Each folding propeller blade of a small drone turns on its own screw, and we need 800,000 of these a year. The screw must tighten fully on the motor and still leave the blade free to swing.

Take the top of the motor's threaded peg as z = 0. The peg is 3.2 mm across. Its hole is 2.3 mm deep and tapped M2 x 0.4 right through, and the top 0.4 mm is opened to 2.1. The motor's coils begin 3 mm below z = 0 and must not be touched. The blade's eye is 5.4 mm across and has a 2.8 mm hole, which widens to 3.45 below z = 0.1. It reaches down over the peg to the motor's top at z = -1.1, and up to z = 1.9. It bears on the screw between z = 0.1 and 1.9.

At 11,000 rpm a blade of 0.9 g, with its centre 29 mm from the motor's axis, pulls sideways with 35 N. The two pegs are 10.5 mm apart. Users change blades with a small cross-head driver. Thread lock, which the driver can break, keeps the screw from working loose.

A plain screw would clamp the blade, so this one has a shoulder. It is 2.6 mm thick and 2.05 long. It tightens on the peg and leaves the eye 0.15 of end play under the head, and 0.2 in its hole.

The thread is 2.3 mm long. It uses the whole peg and ends 0.7 mm above the coils.

The pull acts about 1 mm above the peg, and the thread is first held 0.4 mm below the peg's top. On the thread's core of 1.5 mm that is at most 35 N x 1.4 mm / 0.33 mm³, or about 148 MPa, which mild steel carries. C10C also upsets well, and at 800,000 a year cold heading with a rolled thread wastes almost nothing.

The head is 5.6 mm across, so it covers the eye, and only 0.9 high. Its cross is 4 mm long but just 0.6 deep, which leaves 0.3 mm of head above the shoulder.

The model, in OpenSCAD:

```openscad
// Blade screw.
// M2 shoulder screw: it tightens on the motor's peg and leaves the blade free.

$fn = 96;

EYE_H = 1.9;
BLADE_PLAY = 0.15;
SHOULDER_D = 2.6;
THREAD_D = 2;
THREAD_L = 2.3;
BLADE_HEAD_D = 5.6;
BLADE_HEAD_H = 0.9;
CROSS_L = 4;
CROSS_W = 0.6;
CROSS_DEPTH = 0.6;
eps = 0.01;

BLADE_HEAD_Z = EYE_H + BLADE_PLAY;
BLADE_SCREW_TOP = BLADE_HEAD_Z + BLADE_HEAD_H;

// (radius, z) outline
BLADE_SCREW = [
    [0, -THREAD_L],
    [THREAD_D / 2 - 0.2, -THREAD_L],
    [THREAD_D / 2, 0.2 - THREAD_L],
    [THREAD_D / 2, 0],
    [SHOULDER_D / 2, 0],
    [SHOULDER_D / 2, BLADE_HEAD_Z],
    [BLADE_HEAD_D / 2, BLADE_HEAD_Z],
    [BLADE_HEAD_D / 2, BLADE_SCREW_TOP - 0.3],
    [BLADE_HEAD_D / 2 - 0.3, BLADE_SCREW_TOP],
    [0, BLADE_SCREW_TOP]
];

module cross_slot(length, width) {
    square([length, width], center = true);
    square([width, length], center = true);
}

module blade_screw() {
    difference() {
        rotate_extrude() polygon(BLADE_SCREW);
        translate([0, 0, BLADE_SCREW_TOP - CROSS_DEPTH])
            linear_extrude(CROSS_DEPTH + eps) cross_slot(CROSS_L, CROSS_W);
    }
}

blade_screw();
```
